Air enters each finger's soft tube in a pneumatic exercise glove through this part, which joins the tube's open end to a silicone hose of 4 mm bore and 8 mm outside diameter. From the tube's end face, its plain neck runs 5.35 mm inward at 10 mm bore and 11.6 mm outside, in a soft olefin elastomer, and on three of the five digits a ring with an 11.6 mm bore begins 1.25 mm the other way, with the hose passing through it. The joint sees +150 and -60 kPa and may not rely on a clamp; 100,000 a year.

With no clamp allowed, I weld it. HDPE is an olefin like the tube, so a hot mandrel can melt the neck's bore while a hot socket melts the part's spigot, and the two weld as they are pushed together. The spigot is 10 mm across and 5 mm long. Air at 150 kPa pushes it out with 0.15 × 78.5 = 12 N, and about 140 mm² of weld carries that at under 0.1 MPa.

A flange 13.4 mm across stops it on the tube's end. It is 1.1 mm thick, so it clears the next ring by 0.15 mm.

The hose side is a 7 mm barb with a 5 mm crest, which stretches the 4 mm bore by a quarter, and a 3.6 mm tip that enters freely. The airway is 2.5 mm. The spigot is hollowed to a 1.3 mm wall so that it doesn't sink as it cools. The mould parts at the flange, with two slides round the barb's shank, which keeps seams off the spigot and the barb's sealing cone.

The model, in CadQuery:

```python
"""Inlet nipple. Socket-welded into the tube's mouth: a hot mandrel sizes and melts the bore, and the spigot, melted too, goes in up to
the flange, so that the joint needs no clamp. y = 0 on the tube's end face, the hose's barb toward +y."""

import math
import cadquery as cq

DRAFT = 1
LEAD_IN = 0.3
ROOT_R = 0.4
ROOT_D = 11.6
NECK_WALL = 0.8
BORE_D = ROOT_D - 2 * NECK_WALL
NIPPLE_FLANGE_D, NIPPLE_FLANGE_T, NIPPLE_WALL = 13.4, 1.1, 1.3
SPIGOT_L, SPIGOT_LEAD = 5, 0.5  # welded into the tube's mouth
BARB_D, BARB_SHANK, BARB_NOSE, BARB_L, AIRWAY = 5, 4.5, 4.4, 7, 2.5
BARB_TIP, BARB_LEAD = 3.6, 0.7  # the lead-in, which enters the bore freely


def lean(depth):
    """What a mould's draft takes off a face over that depth."""
    return depth * math.tan(math.radians(DRAFT))


def barb(root):
    """The profile of a barb from its root to its tip."""
    crest = root + BARB_L / 2
    return [(BARB_SHANK / 2, root), (BARB_SHANK / 2, crest), (BARB_D / 2, crest), (BARB_NOSE / 2, root + BARB_L - BARB_LEAD), (BARB_TIP / 2, root + BARB_L)]


r, flange, tip = BORE_D / 2, NIPPLE_FLANGE_D / 2, -SPIGOT_L
spigot = [(r - NIPPLE_WALL, tip), (r - SPIGOT_LEAD, tip), (r, tip + SPIGOT_LEAD), (r + lean(SPIGOT_L) / 2, 0)]
floor_r = r - NIPPLE_WALL + lean(tip)

result = (
    cq.Workplane("XY")
    .polyline([*spigot, (flange, 0), (flange - lean(1), NIPPLE_FLANGE_T - lean(flange)), *barb(NIPPLE_FLANGE_T),
               (AIRWAY / 2, NIPPLE_FLANGE_T + BARB_L), (AIRWAY / 2, -LEAD_IN), (floor_r, -LEAD_IN)])
    .close()
    .revolve(360, (0, 0, 0), (0, 1, 0))
    .edges("%CIRCLE")
    .filter(lambda e: abs(e.radius() - floor_r) < 1e-3)
    .fillet(ROOT_R)
)
```
